Two hoses rise through a slot in the turning disc of a robot's column, held in a rubber block, and this piece must keep the block from sliding out of the slot's open end and also carry a clamp for the cable conduit. The datum is the midpoint between two M8 threads in the disc's top, at y = ±77 mm, with x pointing outwards: the slot is 110 mm wide, the block ends at x = 17 and stands 3 mm above the disc, the hoses reach x = 10, and the clamp needs two M8 threads at x = 30 and 118, y = 170. The conduit loads the clamp with up to 200 N as the arm moves; 100 a year.

One flat plate can do both jobs. A bridge 18 mm wide crosses the slot from x = 18 to 36. It stands 1 mm outside the rubber, whose top is 3 mm proud, so the block cannot slide past it, and it keeps 8 mm from the hoses. A leg on each side takes an M8 screw in a 9 mm hole.

From one leg an arm runs out to the clamp. It is about 66 mm wide across its screw hole, 57 mm without the hole, where 200 N at 119 mm gives 24 N m, or 25 MPa.

The thickness comes from the clamp's threads: 10 mm gives M8 a full 1.25 diameters without nuts underneath. S235 plate is laser cut to the outline, with 20 mm radii in the inner corners. The holes are drilled and tapped in a jig, and the plate is powder coated.

The part in CadQuery (millimetres):

```python
"""Slot cover. Its underside lies on the disc at z = 0; x points inwards here, opposite to the brief's x, and y is the same."""

import cadquery as cq

CLEAR = {3: 3.4, 4: 4.5, 5: 5.5, 6: 6.6, 8: 9, 10: 11, 12: 13.5, 16: 17.5, 20: 22, 24: 25}
SLOT_WIDTH = 110
SLOT_COVER_SCREWS = [(0, side * (SLOT_WIDTH / 2 + 22)) for side in (-1, 1)]
SLOT_COVER_THICK = 10
SLOT_CLAMP = (-74, 170)
CLAMP_SCREWS = [(-44, 0), (44, 0)]


def slab(points, thickness):
    """A plate through corners (x, y, radius)."""
    plate = cq.Workplane("XY").polyline([p[:2] for p in points]).close().extrude(thickness)
    for x, y, radius in points:
        plate = plate.edges(cq.selectors.NearestToPointSelector((x, y, thickness / 2))).fillet(radius)
    return plate


(x, y), end = SLOT_CLAMP, SLOT_COVER_SCREWS[1][1] + 15
gap = [(16, -SLOT_WIDTH / 2 - 4, 3), (-18, -SLOT_WIDTH / 2 - 4, 20), (-18, SLOT_WIDTH / 2 + 4, 20), (16, SLOT_WIDTH / 2 + 4, 3)]
rim = [(16, -end, 6), *gap, (16, end, 20), (x + 56, y + 20, 6), (x - 56, y + 20, 6), (x - 56, y - 20, 6), (-36, SLOT_WIDTH / 2 + 2, 20), (-36, -end, 20)]

result = (
    slab(rim, SLOT_COVER_THICK)
    .faces(">Z")
    .workplane(origin=(0, 0, 0))
    .pushPoints(SLOT_COVER_SCREWS)
    .hole(CLEAR[8])
    .faces(">Z")
    .workplane(origin=(x, y, 0))
    .pushPoints(CLAMP_SCREWS)
    .hole(8)
)
```
